- Job: holds the axle bolt of a free-turning roller that carries the upper run of a rubber track on a slope mower.
- Datum: centre-line of the top face of a steel tube, 50 mm wide with 6 mm corner radii, running fore and aft.
- The roller's axis lies crosswise, 37.5 mm above the datum. Its clamped sleeve ends 19 mm outboard of the centre-line and must bear on the post there.
- The bolt is M10 × 50, with 40 mm of parts under its head.
- Load: 45 N at rest; allow 450 N for jolts, acting 44 mm outboard of the centre-line.
- The track's guide horns pass overhead, with their tips 63 mm above the datum.
- Outdoors, in mud and wet grass.
- Two per mower, 400 a year.

The roller hangs off one side of its support, so the post sees bending rather than plain weight. I cut it from 10 mm S355 plate by laser, weld it to the tube and tap it M10. The 10 mm of bolt left beyond the clamped parts fills that thread.

The plate stands from 9 to 19 mm outboard. Its outer face meets the sleeve, and its foot still lies on the tube's flat, which ends at 19.

The jolt acts 30 mm from the plate's middle: 450 × 30 = 13.5 N m. Across the hole at least 26 × 10 mm of steel is left, which gives 31 MPa. The eye's radius of 18 mm puts its top at 55.5 mm, 7.5 under the passing horns. The sides spread to 64 mm and the foot touches the tube over 60, which gives the weld length. The thread is masked when the frame is powder coated.

CAD program (build123d, mm):

```python
"""Roller post. z = 0 is the tube's top face; y = 0 is the plate's middle, 14 mm outboard of the tube's centre-line."""

import math
from build123d import *

def polar(r, degrees):
    return r * math.cos(math.radians(degrees)), r * math.sin(math.radians(degrees))


TOP_ROLLER_Z = 252.5
BEAM_TOP = 165
SPINE_TUBE = (50, 50, 4, 6)
SPINE_TOP = BEAM_TOP + SPINE_TUBE[1]
PLATE = 10  # the post's thickness


def band(circles, grow=0):
    """The taut line round circles (x, y, r) that follow each other anticlockwise; it starts where it meets the first."""
    rings = [(Vector(x, y), r + grow) for x, y, r in circles]
    normals = [math.degrees(math.atan2((b - a).Y, (b - a).X) - math.acos((ra - rb) / (b - a).length)) for (a, ra), (b, rb) in zip(rings, rings[1:] + rings[:1])]
    edges = []
    for k, (centre, r) in enumerate(rings):
        start, turn, (ahead, r_ahead) = normals[k - 1], (normals[k] - normals[k - 1]) % 360, rings[(k + 1) % len(rings)]
        edges.append(Edge.make_three_point_arc(*(centre + Vector(polar(r, start + f * turn)) for f in (0, 0.5, 1))))
        edges.append(Edge.make_line(centre + Vector(polar(r, normals[k])), ahead + Vector(polar(r_ahead, normals[k]))))
    return Wire(edges)


def hull(*circles):
    return Face(band(circles))


half = 32
height = TOP_ROLLER_Z - SPINE_TOP
r = 18
hole = 10

with BuildPart() as lug:
    with BuildSketch(Plane.XZ):
        add(hull((2 - half, 2, 2), (half - 2, 2, 2), (0, height, r)))
        with Locations((0, height)):
            Circle(hole / 2, mode=Mode.SUBTRACT)
    extrude(amount=PLATE / 2, both=True)

result = lug.part
```
